- The central gear of a planetary gearbox: it takes torque from a hub and drives three planets.
- Datum: the end face of the hub's nose; distances run toward the output.
- Hub: steel, 30 mm outside, with a 16 H6 bore that runs 20 deep from the datum. The joint must not slip and has no room for a key.
- Planets: 36 teeth, module 0.8, 20 degrees, centres on a 24 mm radius, from 2.15 to 26.15.
- The carrier's floor is at 28 and turns at another speed.
- Torque 64 Nm at peak, reversing, shared by three meshes; up to 6,500 rpm.
- Runs in grease, to 90 °C. Low backlash matters.
- 1,500 a year.

The centre distance fixes the teeth: 24 = 0.8 × (z + 36)/2 gives z = 24. Each mesh carries 64/(3 × 0.0096), about 2.2 kN, on small teeth, so the steel is case-hardened 20MnCr5.

Gear and shank are one piece. The teeth are 27 long, which covers the planets and stops 1 mm short of the carrier's floor. The tooth roots are 17.2 across and the shank 16.05, so the hob runs out freely over the shank.

The shank is 20 long and 0.05 over the hub's bore, for a shrink fit. At the loosest limits it is still 0.031 tight and holds about 120 Nm. A 1 mm chamfer leads it in. The grinding relief beside the teeth is the weakest section: 16 × 64,000/(π × 15.45³) = 88 MPa.

The shank is ground first and the flanks from it, so the teeth run true to the hub. They are 0.016 thin, for a small, known backlash.

The part in CadQuery (millimetres):

```python
"""Sun gear. z runs toward the output from the shank's free end; the datum, the end face of the hub's nose, is at z = 20."""

import math
import cadquery as cq

EDGE = 0.5
LEAD = 1  # lead-in chamfer
RELIEF_W, RELIEF_DROP = 2, 0.6  # grinding relief: width, and fall in diameter
MODULE, PRESSURE_ANGLE = 0.8, 20
SUN_TEETH = 24
THINNING = 0.016  # off the thickness of every tooth, for backlash
SUN_W, SHANK_D, SHANK_L, SHANK_FIT = 27, 16, 20, 0.05  # the shank is shrunk into the hub's nose
SUN_D = MODULE * (SUN_TEETH + 2)
SUN_L = SHANK_L + SUN_W


def polar(radius, angle):
    return radius * math.cos(math.radians(angle)), radius * math.sin(math.radians(angle))


def flank(teeth, low, high, thinning):
    """An involute from radius low to high, as (radius, degrees from the tooth's middle)."""
    pressure = math.radians(PRESSURE_ANGLE)
    base = MODULE * teeth / 2 * math.cos(pressure)
    at_base = (math.pi / 2 - thinning / MODULE) / teeth + math.tan(pressure) - pressure
    radii = [low + (high - low) * k / 5 for k in range(6)]
    leans = [math.acos(min(1, base / r)) for r in radii]
    return [(r, math.degrees(at_base - math.tan(lean) + lean)) for r, lean in zip(radii, leans)]


def gear_outline(teeth, thinning=THINNING):
    """Teeth 1.25 modules each side of the pitch circle, rounded at both ends; the blank trims the tips."""
    pitch, step = MODULE * teeth / 2, 360 / teeth
    side = flank(teeth, pitch - 1.1 * MODULE, pitch + 1.1 * MODULE, thinning)
    outline = cq.Workplane("XY").moveTo(*polar(side[0][0], -side[0][1]))
    for middle in (k * step for k in range(teeth)):
        rise = [polar(r, middle - a) for r, a in side]
        fall = [polar(r, middle + a) for r, a in reversed(side)]
        outline = (
            outline.spline(rise[1:], includeCurrent=True)
            .threePointArc(polar(pitch + 1.25 * MODULE, middle), fall[0])
            .spline(fall[1:], includeCurrent=True)
            .threePointArc(
                polar(pitch - 1.25 * MODULE, middle + step / 2),
                polar(side[0][0], middle + step - side[0][1]),
            )
        )
    return outline.close()


shank_r = (SHANK_D + SHANK_FIT) / 2
relief_r = shank_r - RELIEF_DROP / 2

# The turned blank, with an undercut beside the shoulder, where a grinding wheel runs out
blank = (
    cq.Workplane("XZ")
    .polyline([
        (0, 0),
        (shank_r - LEAD, 0),
        (shank_r, LEAD),
        (shank_r, SHANK_L - RELIEF_W),
        (relief_r, SHANK_L - RELIEF_W),
        (relief_r, SHANK_L),
        (SUN_D / 2, SHANK_L),
        (SUN_D / 2, SUN_L - EDGE),
        (SUN_D / 2 - EDGE, SUN_L),
        (0, SUN_L),
    ])
    .close()
    .revolve(360, (0, 0, 0), (0, 1, 0))
)

result = blank.intersect(gear_outline(SUN_TEETH).extrude(SUN_L))
```
